A driverless tow tractor of up to 600 kg is hoisted by two eyes on a cross beam, and this upright carries one end of that beam. It stands on a steel deck plate, the datum; the beam, a 40 mm square tube, has its underside 407 mm higher, and the nearer eye pulls 3 kN upward 70 mm inboard of the post's axis. Behind the post hangs a 12 kg panel of power electronics with 5.5 mm holes for M5 screws on the post's centre line, 102 and 382 mm above the deck. The panel is fitted and removed from behind, and the welded frame may be 3 mm out of place. We need 300 a year.

The post has to pass 3 kN up to the beam and hold two panel screws. I take 40 × 40 × 3 mm S235 tube, the beam's own width, sawn square to 407 mm and welded at both ends.

In plain tension the section of about 410 mm² beside a screw hole sees 7 MPa. If the post also had to take the eye's whole offset, 3,000 N × 70 mm = 210 N m, that would add about 43 MPa, still far below 235 MPa.

A 3 mm wall holds fewer than four turns of M5, and once welded the tube is closed at both ends. The rear wall therefore gets two 7 mm holes for blind rivet nuts, set from outside. The front wall stays whole. The panel's holes allow only 0.25 mm each way and the frame is good to 3 mm, so the holes are drilled after welding, both posts through one jig plate.

The model, in build123d:

```python
"""Lifting post."""

from math import cos, radians, sin
from build123d import *

RIVET_HOLE = {4: 6, 5: 7}
TUBE_WALL = 3
TUBE_R = 4
RAIL_Z1 = 316
TOP_T = 12
TOP_Z1 = RAIL_Z1 + TOP_T
LIFT_TUBE = 40
BEAM_Z1 = 775
LIFT_POST_L = BEAM_Z1 - LIFT_TUBE - TOP_Z1
PANEL_SCREW_Z = (430, 710)


def level(z):
    return Plane.XY.offset(z)


def rounds(plane, spots, d, n0, n1, mode=Mode.ADD):
    """Extrudes circles on a plane from n0 to n1."""
    with BuildSketch(plane.offset(n0)) as shape:
        with Locations(*spots):
            Circle(d / 2)
    extrude(shape.sketch, n1 - n0, dir=plane.z_dir, mode=mode)


def holes(plane, spots, d, n0, n1):
    rounds(plane, spots, d, n0, n1, Mode.SUBTRACT)


def box_tube(w, h, thick, r, length, start=0, end=0):
    """Rectangular tube along z from 0 to length, w along x; start and end are its mitres."""
    with BuildSketch(level(-w)) as section:
        RectangleRounded(w, h, r)
        RectangleRounded(w - 2 * thick, h - 2 * thick, r - thick, mode=Mode.SUBTRACT)
    extrude(section.sketch, length + 2 * w)
    split(bisect_by=Plane((0, 0, 0), z_dir=(-sin(radians(start)), 0, cos(radians(start)))), keep=Keep.TOP)
    split(bisect_by=Plane((0, 0, length), z_dir=(-sin(radians(end)), 0, cos(radians(end)))), keep=Keep.BOTTOM)


with BuildPart() as post:
    box_tube(LIFT_TUBE, LIFT_TUBE, TUBE_WALL, TUBE_R, LIFT_POST_L)
    holes(Plane.XZ, [(0, z - TOP_Z1) for z in PANEL_SCREW_Z], RIVET_HOLE[5], -LIFT_TUBE, 0)

result = post.part
```
